- Carries a servo motor's magnets and grips the driven shaft, which alone supports it. Datum: the hub's front face; y up.
- Shaft: 33 mm h6 to z 41, then 32 mm h6 to z 61. No slip at 24.6 N m.
- Reach from above: a 5 mm key at z 15, x 22.5; a 5.94 mm locking pin at z 8.5, down to 24.5 mm from the axis.
- Housing: 61.4 mm land ending at z 28; rear land 46 mm, from z 86. Before mounting the hub may drop 0.4 mm and slide 1 mm each way.
- Stator: 66 mm bore, through which the hub goes in from the rear with its magnets on.
- Magnets: fourteen, 34 x 12.6 x 4 mm, from z 37, crests on a 64 mm circle.
- Encoder stub on the rear face, z 94: 27.96 mm spigot, four M3 screws on a 36 mm circle.
- 1,750 rpm, balance G2.5; 2,500 a year.

The hub is clamp, magnetic yoke and emergency bearing in one, so it is turned from 42CrMo4. Bores and lands are ground in one holding to run true.

- The front 22.5 mm is a 60.6 mm ring with a 2 mm slit, a 6 mm relief opposite and a cross cut that frees its upper half. An M6 bolt at 13 kN closes it: 13 x 49 / 27 = 24 kN on the shaft, 95 N m at 0.12 friction, less what the hinge takes.
- The bores are 0.03 mm over size, since an h6 shaft gives no clearance.
- A 64.6 mm collar at z 29 and a shoulder at z 85 each stop after 1 mm. The rear land is 45.2 mm.
- Fourteen flats, 56 mm across, seat the magnets with at least 11 mm of steel behind them.
- Three 11 mm holes in the ring's fixed half offset the clamp's cuts, with the M6 x 20 bolt in.
- Balanced about its own axis, the hub could miss G2.5 by a factor of two: the closed clamp seats the fixed half on the shaft, which puts the hub half the play off the shaft's axis, 0.013 to 0.029 mm for F6 on h6, where 2.5 / 183 = 0.014 mm is allowed. So each rotor, with magnets and stub on, is balanced while clamped on a mandrel of 32.992 and 31.992 mm, the middle of h6; the shaft's own tolerance then leaves 0.004 mm.
- On the mandrel the 1.5 kg rotor is heavy on the side of the ring's upper half, by up to 1,500 x 0.0245 = 37 g mm. Two 6 mm holes, 4 mm deep, can take out 25 + 20 = 45 g mm: one in the ring at z 17, clear of the locking pin's track, and one in the 50 mm tail at z 78. They are drilled under suction, since the magnets catch chips.

The model, in CadQuery:

```python
"""Rotor hub, built from its front face.

HOUSING_L, TUBE_END, SEAT_Z, PORT_A_Z and PORT_B_Z count from the motor's mounting face, 4 mm ahead of it.
"""

import cadquery as cq
from math import cos, radians, sin, tan

LEAD, BREAK = 0.5, 0.3  # lead-in chamfers, large and small
HOUSING_L = 95
RECESS_DEPTH = 4
TUBE_END = 32
SEAT_Z = 41
PORT_B_Z, PORT_A_Z, PORT_A_X = 12.5, 19, 22.5
SPIGOT_L = 5
REAR_BORE_D = 46
RING_D, SHAFT_D, SLIT_W = 60.6, 33, 2
RELIEF_W, RELIEF_END = 6, 23.5
RING_L, CROSS_CUT_W = 22.5, 2
SHAFT_L, STEP_D, STEP_L, HUB_BORE_D = 42, 32, 62, 28
BORE_PLAY = 0.03  # both bores are F6, since the machine's h6 shaft gives no clearance
TOUCHDOWN, END_FLOAT = 0.4, 1  # radial and axial play of the loose rotor
COLLAR_D, COLLAR_T, SHOULDER_D, TAIL_D, HUB_L = 64.6, 2.5, 59, 50, 94
BOLT_SEAT_Y, BOLT_CBORE_D = 6.5, 11
DOG_D, DOG_HOLE_DEPTH, DOG_LEAD = 6, 7, 0.8
BALANCE_D, BALANCE_Z, BALANCE_HOLES = 11, 19, [(-22, -11), (-9, -19.5), (6, -24.5)]  # x and y of each floor
POLES, MAGNET_SEAT_AF, MAGNET_SEAT_D = 14, 56, 57.6  # a flat for each magnet, and the diameter that they are milled from
STUB_PCD = 36
SHEETS = 68
SHEET_T = 0.5
PITCH = {2.5: 0.45, 3: 0.5, 4: 0.7, 5: 0.8, 6: 1, 8: 1.25}
TAP_DRILL = {2.5: 2.05, 3: 2.5, 4: 3.3, 5: 4.2, 6: 5, 8: 6.8}
CLEARANCE = {2.5: 2.9, 3: 3.4, 4: 4.5, 5: 5.5, 6: 6.6}
DRILL_POINT = 140
HUB_TAP = (3, 7)
CORE_L = SHEETS * SHEET_T
REAR_Z = HOUSING_L
HUB_Z = RECESS_DEPTH
COLLAR_Z = TUBE_END + END_FLOAT - HUB_Z
MAGNET_Z = SEAT_Z - HUB_Z
TAIL_Z = REAR_Z - SPIGOT_L - END_FLOAT - HUB_Z
REAR_LAND_D = REAR_BORE_D - 2 * TOUCHDOWN
WIDE_BORE_D, STEP_BORE_D = SHAFT_D + BORE_PLAY, STEP_D + BORE_PLAY


def polar(r, angle):
    return (r * cos(radians(angle)), r * sin(radians(angle)))


def lean(length, angle):
    return length * tan(radians(angle))


def four(x, y):
    return [(x, y), (-x, y), (-x, -y), (x, -y)]


def drill_depth(size, depth):
    """Full-diameter depth of the hole under a blind thread."""
    return round(depth + 1.6 * PITCH[size], 1)


STUB_SCREWS = four(*polar(STUB_PCD / 2, 45))
HUB_FRONT = [(RING_D / 2 - BREAK, 0), (RING_D / 2, BREAK), (RING_D / 2, COLLAR_Z), (COLLAR_D / 2 - BREAK, COLLAR_Z), (COLLAR_D / 2, COLLAR_Z + BREAK)]
HUB_REAR = [(REAR_LAND_D / 2 - LEAD, HUB_L), (REAR_LAND_D / 2, HUB_L - LEAD), (REAR_LAND_D / 2, TAIL_Z), (TAIL_D / 2, TAIL_Z),
            (TAIL_D / 2, MAGNET_Z + CORE_L + 1), (MAGNET_SEAT_D / 2 - LEAD, MAGNET_Z + CORE_L + 1), (MAGNET_SEAT_D / 2, MAGNET_Z + CORE_L + 1 - LEAD),
            (MAGNET_SEAT_D / 2, MAGNET_Z), (SHOULDER_D / 2, MAGNET_Z), (SHOULDER_D / 2, COLLAR_Z + COLLAR_T), (COLLAR_D / 2, COLLAR_Z + COLLAR_T)]
HUB_BORE = [(WIDE_BORE_D / 2 + LEAD, 0), (WIDE_BORE_D / 2, LEAD), (WIDE_BORE_D / 2, SHAFT_L), (STEP_BORE_D / 2, SHAFT_L + 1), (STEP_BORE_D / 2, STEP_L),
            (HUB_BORE_D / 2, STEP_L + 2)]
HUB_REAR_BORE = [(HUB_BORE_D / 2 + LEAD, HUB_L), (HUB_BORE_D / 2, HUB_L - LEAD), (HUB_BORE_D / 2, STEP_L + 2)]


def turned(*corners):
    """A half section revolved about Z."""
    return cq.Workplane("XZ").polyline(corners).close().revolve(360, (0, 0, 0), (0, 1, 0))


def blind(d, depth, drill_d, drilled):
    """A blind hole below z = 0, over its drilled hole with the drill's point."""
    return turned((0, 0), (d / 2, 0), (d / 2, -depth), (drill_d / 2, -depth), (drill_d / 2, -drilled),
                  (0, -drilled - lean(drill_d / 2, 90 - DRILL_POINT / 2)))


def tapped(size, depth):
    """A blind thread below z = 0, over its drilled hole."""
    return blind(size, depth, TAP_DRILL[size], drill_depth(size, depth))


hub = turned(*HUB_FRONT, *HUB_REAR[::-1], *HUB_REAR_BORE[:-1], *HUB_BORE[::-1])

# Slit and relief; the cross cut frees the ring's upper half, which hinges at the relief
hub = hub.cut(cq.Workplane("XY").box(RING_D, SLIT_W, RING_L + 1, centered=(False, True, False)))
hub = hub.cut(
    cq.Workplane("XY")
    .center(-SHAFT_D / 2, 0)
    .slot2D(2 * (RELIEF_END - SHAFT_D / 2), RELIEF_W)
    .extrude(RING_L + CROSS_CUT_W)
)
hub = hub.cut(
    cq.Workplane("XY", origin=(0, -SLIT_W / 2, RING_L))
    .box(2 * RING_D, RING_D, CROSS_CUT_W, centered=(True, False, False))
)

# Clamp bolt in line with the key from above, and a hole in line with the locking pin
bolt_seat = cq.Workplane("XZ", origin=(PORT_A_X, BOLT_SEAT_Y, PORT_A_Z - HUB_Z))
hub = (
    hub.cut(bolt_seat.circle(BOLT_CBORE_D / 2).extrude(-RING_D))
    .cut(bolt_seat.center(RING_D / 2, 0).rect(RING_D, BOLT_CBORE_D).extrude(-RING_D))
    .cut(bolt_seat.circle(CLEARANCE[6] / 2).extrude(BOLT_SEAT_Y))
    .cut(bolt_seat.circle(3).extrude(RING_D))
)
dog_hole = blind(DOG_D, DOG_HOLE_DEPTH, DOG_D - 0.2, DOG_HOLE_DEPTH + 1)
hub = hub.cut(dog_hole.rotate((0, 0, 0), (1, 0, 0), -90).translate((0, RING_D / 2, PORT_B_Z - HUB_Z)))
hub = hub.cut(
    cq.Workplane(
        obj=cq.Solid.makeCone(
            DOG_D / 2, DOG_D / 2 + 2 * DOG_LEAD, 2 * DOG_LEAD,
            cq.Vector(0, RING_D / 2 - DOG_LEAD, PORT_B_Z - HUB_Z), cq.Vector(0, 1, 0),
        )
    )
)

# With the M6 x 20 bolt in, holes in the ring's fixed half offset the clamp's cuts to 4 g mm about the hub's own axis, where G2.5 allows 20
# Each rotor is then balanced while clamped on a mandrel, by drilling ring and tail to suit; those holes aren't drawn
for x, y in BALANCE_HOLES:
    hub = hub.cut(cq.Workplane("XZ", origin=(x, y, BALANCE_Z)).circle(BALANCE_D / 2).extrude(RING_D))

# Flats for the magnets
corner_r = MAGNET_SEAT_AF / 2 / cos(radians(180 / POLES))
hub = hub.cut(
    cq.Workplane("XY", origin=(0, 0, MAGNET_Z))
    .circle(SHOULDER_D / 2)
    .polyline([polar(corner_r, (2 * i + 1) * 180 / POLES) for i in range(POLES)])
    .close()
    .extrude(CORE_L + 2)
)

# Threads for the encoder stub
for x, y in STUB_SCREWS:
    hub = hub.cut(tapped(*HUB_TAP).translate((x, y, HUB_L)))

result = hub
```
